- Keep a capacitor pack from swinging away from its circuit board when a balloon tracker is jerked at launch.
- Datum: middle of the board's foot, x right, y up, heights from the board's back, in mm.
- The pack is 16.8 wide and 8.5 deep with fully round sides. It runs from y = 13.5 to 34.5, and its front is at height 11.3.
- The pack weighs 3.65 g; the jerk makes that 0.6 N. A pad and two soldered leads share it.
- The board's edges are at x = ±10. A 0.14 mm wire runs up the right edge.
- Behind the board lies a film with its sticky face forward. At y = 31 it spans x = -12 to 10.5.
- Solder joints begin at y = 33.5 and need access with an iron after this part is on.
- -50 °C; 20 trackers a year.

A wrap of 0.06 mm adhesive PET adds almost no mass and needs no hole in the board. The strip is laser-cut to a width of 16.5 mm and laid from y = 14.5 to 31, which leaves 2.5 mm to the solder joints.

It follows both round sides of the pack and comes down at 18° from square to the board. Its feet then stand at about x = ±10.9, outside the board's edges and clear of the wire on the right.

The two ends differ. On the right the strip turns under the board and runs back to x = 5, with 5.5 mm stuck to the film's back. On the left it must stop at x = -12, where the film ends, which leaves about 0.7 mm of flat landing after the bend. That end is the weak one. The adhesive round the pack and the pad beneath it share the load, and a jerk test has to confirm the hold.

CAD program (build123d, mm):

```python
"""Capacitor band. Its lower edge is at y = 0 here, which is y = 14.5 from the board's foot; x and heights are as in the brief."""

import math
from build123d import *

BOARD_T = 0.8
PACK_W = 16.8
PACK_D = 8.5
PAD_T = 2
CAN_X = (PACK_W - PACK_D) / 2
PACK_Z = BOARD_T + PAD_T + PACK_D / 2
TAPE_T, FOLD_R = 0.06, 0.5
BAND_FROM, BAND_TO, BAND_FLANK, BAND_EDGE = 14.5, 31, 18, -12
TUCK_X = 5  # the band's right end, behind the board
PACK_FRONT = PACK_Z + PACK_D / 2


def over(y, z):
    """A point in the middle of a film that lies on a face at height z."""
    return (y, z + TAPE_T / 2)


HUG_R = PACK_D / 2 + TAPE_T / 2
BAND_CORNER = CAN_X + HUG_R * math.tan(math.radians(90 - BAND_FLANK) / 2)
BAND_SLOPE = math.tan(math.radians(BAND_FLANK))
BAND_BASE = BAND_CORNER + PACK_FRONT * BAND_SLOPE
BAND_DRAPE = [
    over(BAND_EDGE, 0), over(-BAND_BASE, 0), over(-BAND_CORNER, PACK_FRONT), over(BAND_CORNER, PACK_FRONT),
    over(BAND_BASE + 2 * TAPE_T * BAND_SLOPE, -2 * TAPE_T), over(TUCK_X, -2 * TAPE_T),
]
BAND_RADII = [FOLD_R, HUG_R, HUG_R, FOLD_R / 2]


def film_section(drape, radii):
    """A film seen on edge: its middle line, rounded at each fold, with half the thickness to each side."""
    with BuildSketch() as section:
        with BuildLine(mode=Mode.PRIVATE) as middle:
            FilletPolyline(*drape, radius=radii)
        trace(middle.edges(), line_width=TAPE_T)
    return section.sketch


drape = BAND_DRAPE
radii = BAND_RADII
width = BAND_TO - BAND_FROM
corner = None

with BuildPart() as strip:
    extrude(Plane.XZ * film_section(drape, radii), amount=width, dir=(0, 1, 0))
    if corner:
        end = drape[-1][0]
        with BuildSketch():
            Polygon((end - corner[0], 0), (end, 0), (end, corner[1]), align=None)
        extrude(amount=BOARD_T, mode=Mode.SUBTRACT)

result = strip.part
```
